- A wheel in the third stage of a small winch's gear train. It is fixed to a steel pinion and turns with it.
- Datum: the pinion's shoulder, z 0, on the common axis.
- Pinion stem: 3.85 mm over its knurl, 2.05 mm long. Its end must stand proud, because it runs against the case at z 2.3.
- Driven by a pinion of 18 teeth, module 0.3, 20°, shift +0.3, at 9.6 mm, with teeth from z −0.75 to 2.05. Ratio 46:18.
- Clear of a shaft 6.5 mm across at 10.6 mm, and of a wheel whose face lies at z −0.5.
- Torque 0.2 N m at stall; about 290 rpm unloaded.
- Greased, inside a sealed case.
- 10,000 a year.

At stall the teeth carry 0.2 N m / 6.9 mm = 29 N. On a 1.8 mm face at module 0.3 that is a load of 54 MPa, which I give to brass C360 rather than plastic.

The wheel has 46 teeth with a shift of −0.3, which cancels the pinion's and keeps the 9.6 mm centres. It measures 14.2 mm over the tips and passes the shaft by 0.24 mm.

A face of 1.8 mm leaves the stem 0.25 mm proud, so the stem takes the rubbing and the wheel does not. The 3.8 mm bore grips the knurl's crests by 0.05 mm, and a 0.2 mm chamfer starts the press.

The blank is a plain disc. Bore, rim and seating face are turned in one chucking so that the hobbed teeth run true.

The model, in CadQuery:

```python
"""Third wheel."""

import math
import cadquery as cq

THIRD_WHEEL = (0.3, 46, -0.3, 0.03)  # module, count, shift, backlash
PRESSURE_ANGLE = 20


def tip_d(teeth):
    module, count, shift, _ = teeth
    return module * (count + 2 + 2 * shift)


THIRD_FACE = 1.8
STEM_BORE = 3.8


def tan(degrees):
    return math.tan(math.radians(degrees))


def polar(radius, degrees):
    return radius * math.cos(math.radians(degrees)), radius * math.sin(math.radians(degrees))


def gear_outline(teeth):
    """Involute spur teeth; the first points along +x."""
    module, count, shift, backlash = teeth
    pitch = module * count / 2
    base, root, tip = pitch * math.cos(math.radians(PRESSURE_ANGLE)), pitch - module * (1.25 - shift), tip_d(teeth) / 2
    thickness = module * (math.pi / 2 + 2 * shift * tan(PRESSURE_ANGLE)) - backlash

    def involute(radius):
        angle = math.acos(min(base / radius, 1))
        return math.tan(angle) - angle

    def flank(radius, middle, side):
        return polar(radius, middle + side * math.degrees(thickness / (2 * pitch) + involute(pitch) - involute(radius)))

    half = (root + tip) / 2
    outline = cq.Workplane("XY").moveTo(*flank(root, 0, -1))
    for k in range(count):
        middle = 360 * k / count
        if k:
            outline = outline.lineTo(*flank(root, middle, -1))
        outline = (
            outline.threePointArc(flank(half, middle, -1), flank(tip, middle, -1))
            .lineTo(*flank(tip, middle, 1))
            .threePointArc(flank(half, middle, 1), flank(root, middle, 1))
        )
    return outline.close()


# A plain seat with a chamfer at its mouth.
result = (
    gear_outline(THIRD_WHEEL)
    .extrude(THIRD_FACE)
    .faces(">Z")
    .workplane(origin=(0, 0, THIRD_FACE))
    .hole(STEM_BORE)
    .faces("<Z")
    .edges(cq.selectors.NearestToPointSelector((0, 0, 0)))
    .chamfer(0.2)
)
```
